This nut closes the gland of a vacuum needle valve. Heights count outward from the bonnet's end face.

The bonnet has an M12 x 1 thread from -19 to -6, then a 9.9 land, then a 7.7 spigot from -2.2 to 0 that carries an O-ring of 1.5 cord. On its end lies a steel washer, 9.9 across and 4.5 thick, which the nut clamps hard with 5 N m. Beyond the washer a second O-ring of 1.5 cord seals the 5 mm stem, which turns and slides through the nut. Both rings want 20 to 25% squeeze, and neither may carry clamping force. A lock nut, 3 thick and 15.9 across flats, jams against the nut from below, on the same thread. The handle comes down to 18.5. Wetted by process gas; 200 a year.

Everything that seals is inside, so I turn thread and both seal bores in one chucking, from 5/8 inch hexagon bar in 316. The flats then match the lock nut's, and one size of spanner does both.

Round the spigot the bore is 10, which leaves (10 - 7.7) / 2 = 1.15 for the 1.5 cord, a squeeze of 23%. A pocket of 7.3 round the stem gives the same 1.15. Between them a shoulder at 4.5 lands on the washer, metal to metal, so the squeeze never depends on how hard the nut is tightened.

From the thread the bore tapers from 11 to 10 over 1.4, which leads the lower O-ring in uncut. The thread engages for 9.5. The hexagon starts at -15.5, leaving the lock nut its 3 of thread. Above it the nut is round, 14 across, and ends at 12, which clears the handle by 6.5.

The part in CadQuery (millimetres):

```python
"""Packing nut. Screwed down hard on the washer; its bores take both O-rings, so no thrust of the stem reaches a seal. z counts from the valve's seat."""

from math import cos, radians, tan
import cadquery as cq

BONNET_THREAD_D, BONNET_THREAD_CORE = 12, 11
STEM_D = 5
BONNET_END = 35
GLAND_FLATS = 15.875
GLAND_NUT_Z = 19.5
GLAND_HEX_L = 14.5
GLAND_NUT_L = 27.5
GLAND_NOSE_D = 14
GLAND_TAP_L, GLAND_CORE_L, GLAND_LEAD_IN, PACKING_D, FOLLOWER_L, STEM_HOLE = 10, 11.5, 1.4, 10, 4.5, 5.2
SEAL_DEPTH = 1.15
SEAL_ROOM = 2.2


def hexagon(flats, z0, z1):
    """A hexagon along z with chamfered corners."""
    corner = flats / 2 / cos(radians(30)) + 0.05
    drop = (corner - flats / 2) * tan(radians(30))
    return (
        cq.Workplane("XY", origin=(0, 0, z0))
        .polygon(6, flats / cos(radians(30)))
        .extrude(z1 - z0)
        .intersect(turned([(0, z0), (flats / 2 - 0.05, z0), (corner, z0 + drop), (corner, z1 - drop), (flats / 2 - 0.05, z1), (0, z1)]))
    )


def turned(points):
    """Revolves points (r, z) about z."""
    return cq.Workplane("XZ").polyline(points).close().revolve(360, (0, 0, 0), (0, 1, 0))


nose, shoulder, end = GLAND_NOSE_D / 2, GLAND_NUT_Z + GLAND_HEX_L, GLAND_NUT_Z + GLAND_NUT_L
core, bore, pocket, mouth, floor = BONNET_THREAD_CORE / 2, PACKING_D / 2, STEM_D / 2 + SEAL_DEPTH, GLAND_NUT_Z + GLAND_CORE_L, BONNET_END + FOLLOWER_L

result = (
    hexagon(GLAND_FLATS, GLAND_NUT_Z, shoulder)
    .union(turned([(0, shoulder), (nose, shoulder), (nose, end - 1), (nose - 1, end), (0, end)]))
    .faces("<Z").workplane().hole(BONNET_THREAD_D, GLAND_TAP_L)
    .cut(turned([(0, 0), (core, 0), (core, mouth), (bore, mouth + GLAND_LEAD_IN), (bore, floor), (pocket + 0.2, floor), (pocket, floor + 0.4),
                 (pocket, floor + SEAL_ROOM), (0, floor + SEAL_ROOM)]))
    .faces("<Z").workplane().hole(STEM_HOLE)
)
```
